A gearbox's middle and front plates must be held 4.2 mm apart and parallel at two places, so 2,000,000 of these distance pieces are needed a year. Each stands on the middle plate, round a 2.18 mm post stem that rises through it from the rear plate, and a round pilot on the front plate, 2.17 mm across and 0.4 mm long, enters its other end; an M1.4 screw through the middle clamps the lot, and a gear of 2.95 mm tip radius turns on an axis 4.65 mm away. When a hub is pushed on the motor, each may carry 25 N on top of the screw's clamping.

A plain tube does this. The 2.2 mm bore fits both the stem and the pilot, so the sleeve lines up the front plate with the post as well as spacing it.

The outside is 3.0 mm. That leaves 4.65 - 2.95 - 1.5 = 0.2 mm to the gear, and a 0.4 mm wall. After the bore's chamfers each end still bears on 2.5 mm², so 25 N adds only 10 MPa.

What matters is length: a difference between the two sleeves would tilt the front plate and its bearing. They are therefore turned from free-cutting C360 brass tube, with both ends faced to 4.2 mm. A 0.1 mm chamfer at each end of the bore guides the stem and pilot, and makes the sleeve the same either way round.

CAD program (CadQuery, mm):

```python
"""Spacer sleeve."""

import cadquery as cq

LEAD_IN = 0.1
FRONT_BAY = 4.2
POST_D = 3.0
STEM_BORE = 2.2  # in the middle plate and the sleeves


sleeve = (
    cq.Workplane("XY")
    .circle(POST_D / 2)
    .circle(STEM_BORE / 2)
    .extrude(FRONT_BAY)
    .edges(cq.selectors.RadiusNthSelector(0))
    .chamfer(LEAD_IN)
)

result = sleeve
```
